Please design the hollow motor shaft of a robot elbow: 100 a year, 3,030 rpm, 1.5 N m peak.

All positions run from its front end. A lip seal for 22 mm runs at 0 to 4. Ball bearings, 25 mm bore and 7 wide, sit at 5 and 78.5. The gear's wave generator, 27 mm bore with one flat, sits at 12 to 18.8. A lip seal for 30 mm runs at 42.5 to 46.5. The rotor, 33 mm bore, is bonded on from 50.5 to 74.5 and needs a stop in front. The brake disc, 24.5 mm bore with one flat, sits at 95.6 to 102 and slides a little. An encoder ring, 22.5 mm bore, takes 105 to 109.

An 18 mm tube passes through the middle and turns at another speed. Gear grease lies between the two seals; motor and brake must stay dry.

Two lip seals rub on this shaft at 3,030 rpm, so it needs a hard surface: C45, turned, hardened at the seal tracks and ground there and on the journals. A 19 mm bore leaves 0.5 mm round the tube.

The diameters fall from a 36 mm collar toward both ends, so everything slides on from its own side. The rotor stops against the collar on a 32.95 mm seat, with 0.05 for the bond.

The wave generator has its own 26.97 mm step. Its flat lies 12.7 mm from the axis, above the 25.01 mm journal's radius, so the bearing in front keeps a full cylinder. The brake's flat runs from 94 to 105, longer than the hub, so the disc can slide. The thinnest wall is 1.5 mm, at the front seal.

The model, in FreeCAD:

```python
"""Motor shaft 20. Its front end lies at z = -12.5, and +z runs toward the encoder ring."""

import FreeCAD as App
import Part
from FreeCAD import Vector

EDGE = 0.3  # lead-in on this shaft's turned edges
FIT = 0.05  # play of a spigot, taken off the shaft
BOND = 0.05  # play of a bonded seat
ADAPTER_T = 5
SEAL_W = 4
END_PLATE_T, END_PILOT = 7, 1.5
BEARING_W, RETAIN = 7, 0.03  # play of a ring that sits in retaining compound
ROTOR_OVER = 2
FLAT = 0.8  # depth of the shaft's two driving flats
CODE_W = 4  # the encoder rings' tracks; each is level with the middle of its head
READER = (8, 16, 8)  # read head: radial, across, high

gear_l = 29
spline_w = 7.5
stack = 20
coil = 4.5  # height of the end windings
rotor_bore = 33
bearing = (6805, 25, 37)  # number, bore, outside
neck_d = 30
nose_d = 22
shaft_bore = 19
posts = (24, 14, 15)  # standoffs under carrier, board and cable plate
brake_l = 15

seat = gear_l + ADAPTER_T
stack_z = seat + 1.5 + coil
back = stack_z + stack + coil + 3
brake_z = back + END_PLATE_T
carrier_z = brake_z + posts[0]
shaft_end = carrier_z - (READER[2] - CODE_W) / 2
journal = bearing[1] + 0.01  # k5
cam_d = bearing[1] + 2  # the wave generator's own step; its flat stays above the journal
tail_d = bearing[1] - 0.5
code_bore = bearing[1] - 2.5

SEAM = 0.5  # running gap between two links
NOSE_SEAL_Z = -SEAM - BEARING_W - 1  # the seal lies in front of the shaft's bearing
NOSE_END = NOSE_SEAL_Z - SEAL_W


def turn(points):
    """The solid of revolution about Z from a closed outline."""
    return Part.Face(Part.makePolygon(points + points[:1])).revolve(Vector(0, 0, 0), Vector(0, 0, 1), 360)


def broken(outline, size=EDGE):
    """The outline, from (diameter, z) points, with a lead-in on each square outside corner."""
    points = [Vector(-d / 2, 0, z) for d, z in outline]  # on -x, opposite the flats
    sense = sum(a.cross(b).y for a, b in zip(points, points[1:] + points[:1]))
    out = []
    for before, p, after in zip(points[-1:] + points[:-1], points, points[1:] + points[:1]):
        a, b = p - before, after - p
        if a.cross(b).y * sense > 0 and abs(a.dot(b)) < 1e-6 and min(a.Length, b.Length) > 2 * size + 0.1:
            out += [p - a.normalize() * size, p + b.normalize() * size]
        else:
            out.append(p)
    return out


def block(x, y, z):
    return Part.makeBox(x[1] - x[0], y[1] - y[0], z[1] - z[0], Vector(x[0], y[0], z[0]))


def motor_shaft_outline():
    cam, rotor_seat = cam_d - RETAIN, rotor_bore - BOND
    rotor0, rotor1 = stack_z - ROTOR_OVER, stack_z + stack + ROTOR_OVER
    bearing_z, code = back - END_PILOT, shaft_end - CODE_W
    return broken([
        (shaft_bore, NOSE_END), (nose_d, NOSE_END), (nose_d, -SEAM - BEARING_W),
        (journal, -SEAM - BEARING_W), (journal, -SEAM),
        (cam, -SEAM), (cam, spline_w),
        (neck_d, spline_w), (neck_d, rotor0 - 2),
        (rotor_bore + 3, rotor0 - 2), (rotor_bore + 3, rotor0),
        (rotor_seat, rotor0), (rotor_seat, rotor1),
        (bearing[1] + 3.4, rotor1), (bearing[1] + 3.4, bearing_z),
        (journal, bearing_z), (journal, bearing_z + BEARING_W),
        (tail_d - FIT, bearing_z + BEARING_W + 1), (tail_d - FIT, code),
        (code_bore - BOND, code), (code_bore - BOND, shaft_end), (shaft_bore, shaft_end),
    ])


def shaft_flats():
    """The flats that drive the wave generator and the brake disc: (distance from the axis, from z, to z)."""
    return [(cam_d / 2 - FLAT, -SEAM, spline_w - 1),
            (tail_d / 2 - FLAT, brake_z + brake_l - 8, shaft_end - CODE_W)]


shaft = turn(motor_shaft_outline())
for x, z0, z1 in shaft_flats():
    shaft = shaft.cut(block((x, x + 2), (-10, 10), (z0, z1)))

result = shaft
Part.show(result)
```
